At the far end of a conveyor's drive, the bearing housing has an open hole with a turning shaft in it. One cap per machine, 20 a year, has to close it and keep the loose shaft from sliding out. Measured from the housing's outer face:

- The hole is 38 mm wide and 2 mm deep. Behind it sits a ball bearing whose inner ring turns, so nothing may touch it.
- The shaft is a hexagon, 12 mm across flats. It ends 1.6 mm outside the face, turns at up to 60 rpm and may drift outward with a few newtons.
- A flange, 6 mm thick with a 34.5 mm hole, is screwed onto the face and is there to hold the cap.
- Dust must stay out; no oil or pressure.

The shaft's end may rub on this cap as it turns, so I turn it from acetal rod, which stands slow rubbing without grease.

The flange does the holding. The cap's 34 mm body passes through the flange's hole, and a collar of 37.7 mm stays behind it, with 1.6 mm of overlap all round. No screws are needed in the cap itself. The collar also fills the 38 mm hole and keeps dust out. It is 1.8 mm thick in a 2 mm recess, which leaves 0.2 mm to the bearing, but only while the cap lies against the flange. Nothing holds it there: a push from outside slides the cap in by those 0.2 mm, and a flat inner face on the collar would then rub on the turning inner ring, which is about 30 mm across. That face therefore has a recess 34 mm wide and 0.5 mm deep, so that only the collar's rim can touch the bearing, out where it stands still.

A hollow, 20 mm wide, makes room for the shaft, whose corners measure about 14 mm. Its floor lies 2.2 mm outside the housing's face, so the shaft can drift by 0.6 mm before it stops there. Outside, the cap stands 8 mm above the flange and ends in a chamfer.

The part in build123d (millimetres):

```python
"""Shaft cap."""

from build123d import *

ZP = (0, 0, 1)
CUT = Mode.SUBTRACT
head_hole = 38
shaft_cap_d = 34
shaft_cap_h = 14


def rod(d, at, along, length, mode=Mode.ADD):
    with Locations(Plane(origin=at, z_dir=along)):
        Cylinder(d / 2, length, align=(Align.CENTER, Align.CENTER, Align.MIN), mode=mode)


def turned(profile, mode=Mode.ADD):
    """(diameter, z) corners, revolved about Z."""
    with BuildSketch(Plane.XZ) as sketch:
        Polygon(*[(d / 2, z) for d, z in profile], align=None)
    revolve(sketch.sketch, Axis.Z, mode=mode)


shaft_cap_rim, shaft_cap_collar, shaft_cap_bore, shaft_cap_hollow = head_hole - 0.3, 1.8, 20, 4
shaft_cap_relief_d, shaft_cap_relief = 34, 0.5  # keeps the collar off the bearing's turning inner ring
shaft_cap_profile = [(shaft_cap_rim, -shaft_cap_collar), (shaft_cap_rim, 0), (shaft_cap_d, 0), (shaft_cap_d, shaft_cap_h - 3), (shaft_cap_d - 6, shaft_cap_h)]

with BuildPart() as piece:
    turned([(0, -shaft_cap_collar), *shaft_cap_profile, (0, shaft_cap_h)])
    rod(shaft_cap_bore, (0, 0, -shaft_cap_collar), ZP, shaft_cap_hollow, CUT)
    rod(shaft_cap_relief_d, (0, 0, -shaft_cap_collar), ZP, shaft_cap_relief, CUT)

result = piece.part
```
